The rear axle of a 170 kg rover hangs on a welded swing arm. This is the arm's cross beam, which gathers the loads of wheels, damper and pivot.

All positions are from the beam's middle, on its axis:

- End plates that carry the axle close both ends; their inner faces are 270 mm apart. Each pushes up with 750 N in a hard bump.
- Two arms, 30 mm square, meet the front face 118 mm each side and run to the pivot. Each pushes up with 610 N.
- Damper tabs are welded to the front face, from 12 to 16 mm each side. The damper's bolt lies 45 mm ahead and 5 mm up, and pushes down with 2,700 N.
- A brake hose tee sits on top in the middle, held by one M6 screw from below.
- Mud and spray. Yearly need: 10.

The damper pushes down in the middle while wheels and pivot push up near the ends. Between the damper's tabs the bending moment is 750 × 123.5 + 610 × 104 = 156 N m. The damper also acts about 42 mm ahead of the axis and twists the beam, so a closed section suits better than an angle or channel.

I choose 30 × 30 × 2 mm square tube in S355, as high as the arms that join it. It is sawn square to 270 mm, so the end plates close it.

The tee's screw needs a 6.6 mm hole in the top wall. A 12 mm hole in the wall below lets the screw's head and the key through. Both lie at the most loaded place and leave a section modulus of about 1,250 mm³: 156,000 / 1,250 = 125 MPa, against a yield of 355 MPa. The twist adds 56 N m toward each arm, or 18 MPa of shear.

CAD program (build123d, mm):

```python
"""Swing beam: z runs along its axis from the left end to the right, x forward, y up; its middle is at z = 135."""

import math
from functools import cache
from build123d import *

CLEAR = {3: 3.4, 4: 4.5, 5: 5.5, 6: 6.6, 8: 9, 10: 10.5, 12: 13}  # ISO 273
Y = Vector(0, 1, 0)


def facing(origin, z_dir, x_dir=None):
    """A place whose z axis points along z_dir."""
    return Plane(origin=origin, x_dir=x_dir, z_dir=z_dir).location


def rod(diameter, z0, z1):
    return Solid.make_cylinder(diameter / 2, abs(z1 - z0), Plane.XY.offset(min(z0, z1)))


def cut(tool, places):
    """Takes the tool out of the part being built, at each place."""
    add([(p if isinstance(p, Location) else Pos(*p)) * tool for p in places], mode=Mode.SUBTRACT)


BOX, BOX_WALL, BOX_R = 30, 2, 4


def box_tube(length, start=0, end=0):
    """Square tube along z from 0; start and end are mitres about y."""
    with BuildPart() as tube:
        with BuildSketch(Plane.XY.offset(-BOX)):
            RectangleRounded(BOX, BOX, BOX_R)
            RectangleRounded(BOX - 2 * BOX_WALL, BOX - 2 * BOX_WALL, BOX_R - BOX_WALL, mode=Mode.SUBTRACT)
        extrude(amount=length + 2 * BOX)
        split(bisect_by=Plane((0, 0, 0), z_dir=(-math.tan(math.radians(start)), 0, 1)), keep=Keep.TOP)
        split(bisect_by=Plane((0, 0, length), z_dir=(-math.tan(math.radians(end)), 0, 1)), keep=Keep.BOTTOM)
    return tube.part


ACCESS_D = 12


def wall_holes(places, size=6):
    """Screw holes in one wall of the square tube being built, each with a hole for its head in the wall across."""
    cut(rod(CLEAR[size], 0, BOX) + rod(ACCESS_D, -BOX, 0), [facing((0, 0, z), Y) for z in places])


FORK_X = 135
SWING_BEAM = (2 * FORK_X, 0, 0)


@cache
def make_swing_beam():
    with BuildPart() as beam:
        add(box_tube(*SWING_BEAM))
        wall_holes([FORK_X])  # for the hose tee
    return beam.part


result = make_swing_beam()
```
